This is the body of a linear drive, 595 mm long, let into the front of a column. Forty a year.

It has to hold:
- a size 15 profile rail, 580 mm long, with ten M4 screws at 60 mm pitch, set straight against an edge;
- rail blocks 34 mm wide, whose tops stand 28 mm above the rail's seat;
- a 16 mm ball screw, 47 mm above that seat, with a nut flange 48 mm across and 40 mm high;
- a slider 37 mm wide that comes out at the front all along;
- a 46 mm magnetic cover band over that opening.

An end block with the screw's bearings goes on each end and must line up with the rail. The column's window is 82 mm wide, and its backbone lies 75 mm behind the front face, with M4 threads at 40, 190 and 340 mm from the lower end, 15 mm either side of the middle. A stall puts 2.2 kN of pull or push on each rail block.

Two M8 x 1 proximity switches go through the left wall, 17 mm above the rail's seat, at 87 and 563 mm from the lower end. A cable trough of 1.5 mm sheet lies against the right wall, on three M4 screws at 230, 390 and 550 mm from the lower end, 7 mm in front of the back.

One section runs the whole length, so this is an extrusion in 6063-T6: a C of 80 x 75 mm with a 6 mm floor, 3 mm side walls and a 40 mm mouth, which leaves the slider 1.5 mm a side. The year's need is 24 m, and one press run lasts for years.

An extruded face isn't straight enough for a rail. The floor therefore carries a 19 mm land, 1 mm high, into which a 15.2 mm seat is milled. The rail is pushed against its left edge.

Thicker corners give metal for four M5 threads in each end. Two reamed 3 mm dowel holes per end line up the bearing blocks. Six countersunk holes in the floor take the screws to the backbone, clear of rail and blocks. The lips are stepped down by 1 mm for magnet strips 3 mm wide, which hold the band. Side holes take two proximity switches and a cable trough.

The part in CadQuery (millimetres):

```python
"""Guide profile: x across, y up its length from the lower end at y = 70, z out of the front face at z = 0."""

import cadquery as cq

SIDES = (1, -1)  # right, then left
PITCH = {3: 0.5, 4: 0.7, 5: 0.8, 6: 1, 8: 1.25}  # metric coarse threads
CLEARANCE = {3: 3.4, 4: 4.5, 5: 5.5, 6: 6.6, 8: 9}

UNIT_W, UNIT_H, UNIT_FLOOR, UNIT_WALL, UNIT_GAP = 80, 75, 6, 3, 40
UNIT_FROM = 70
UNIT_TO = 665
UNIT_PORTS = [(s * 33, z) for s in SIDES for z in (-8, -68)]
UNIT_DOWELS, UNIT_DOWEL = [(s * 22, -72) for s in SIDES], (3, 10)
RAIL_Z = UNIT_FLOOR - UNIT_H
RAIL_PITCH = 60
RAIL_W = 15
RAIL_Y = (UNIT_FROM + UNIT_TO) / 2
RAIL_LAND, RAIL_SEAT = (19, 1), (-RAIL_W / 2, RAIL_W / 2 + 0.2)  # the rail's seat is milled into the land; it lies against the left edge
NUT_FLANGE_T = 10
BAND_W = 46
MAGNET_T = 1
BUFFER_L = 15
SLIDER_Y = 445
SLIDER_L = 200
BLOCK_Y = (SLIDER_Y + 76, SLIDER_Y + 166)
STROKE = (UNIT_FROM + BUFFER_L + NUT_FLANGE_T - SLIDER_Y, UNIT_TO - BUFFER_L - SLIDER_Y - SLIDER_L)
RAIL_SCREWS = [(0, RAIL_Y + RAIL_PITCH * (k - 4.5)) for k in range(10)]  # x, y
UNIT_SCREWS = [(s * 15, y) for s in SIDES for y in (110, 260, 410)]  # x, y
LIMIT_AT = [(RAIL_Z + 17, y) for y in (BLOCK_Y[0] + STROKE[0] - 14, BLOCK_Y[1] + 22)]  # z, y
TROUGH_SCREWS = [(y, -68) for y in (300, 460, 620)]  # y, z


def mirrored(half):
    """An outline from its right half, listed upward."""
    return [*half, *[(-x, y) for x, y in reversed(half) if x]]


def holes(body, plane, places, d, depth):
    return body.copyWorkplane(cq.Workplane(plane)).pushPoints(places).hole(d, depth)


def countersunk(body, plane, places, m, depth):
    """For ISO 10642 heads, 2.24 d across."""
    return body.copyWorkplane(cq.Workplane(plane)).pushPoints(places).cskHole(CLEARANCE[m], 2.24 * m, 90, depth)


def tapped(body, plane, places, m, depth):
    """A blind thread; the core hole runs three pitches further."""
    body = holes(body, plane, places, m, depth)
    return holes(body, plane, places, m - PITCH[m], depth + 3 * PITCH[m])


def unit_section():
    w, inner, land = UNIT_W / 2, UNIT_W / 2 - UNIT_WALL, RAIL_LAND[0] / 2
    return mirrored([
        (w, -UNIT_H), (w, 0), (BAND_W / 2, 0), (BAND_W / 2, -MAGNET_T),
        (UNIT_GAP / 2, -MAGNET_T), (UNIT_GAP / 2, -UNIT_WALL), (28, -UNIT_WALL), (28, -10),
        (inner - 3, -14), (inner, -14), (inner, -62), (inner - 3, -62), (28, -66),
        (28, RAIL_Z), (land, RAIL_Z), (land, RAIL_Z + RAIL_LAND[1]),
    ])


floor = cq.Plane.named("XY", origin=(0, 0, RAIL_Z))
left = cq.Plane.named("ZY", origin=(-UNIT_W / 2, 0, 0))
right = cq.Plane.named("YZ", origin=(UNIT_W / 2, 0, 0))

profile = (
    cq.Workplane("XZ", origin=(0, UNIT_TO, 0))
    .polyline(unit_section())
    .close()
    .extrude(UNIT_TO - UNIT_FROM)
)
rail_seat = (
    cq.Workplane("XY")
    .box(RAIL_SEAT[1] - RAIL_SEAT[0], UNIT_TO - UNIT_FROM, RAIL_LAND[1], centered=False)
    .translate((RAIL_SEAT[0], UNIT_FROM, RAIL_Z))
)
profile = profile.cut(rail_seat)
profile = holes(profile, floor, RAIL_SCREWS, 4, UNIT_FLOOR)
profile = tapped(profile, right, TROUGH_SCREWS, 4, 8)
profile = countersunk(profile, floor, UNIT_SCREWS, 4, UNIT_FLOOR)
profile = holes(profile, left, LIMIT_AT, 8, UNIT_WALL)
for y, way in ((UNIT_FROM, -1), (UNIT_TO, 1)):
    end = cq.Plane(origin=(0, y, 0), xDir=(-way, 0, 0), normal=(0, way, 0))
    profile = tapped(profile, end, UNIT_PORTS, 5, 12)
    profile = holes(profile, end, UNIT_DOWELS, UNIT_DOWEL[0] - 0.02, 7)

result = profile
```
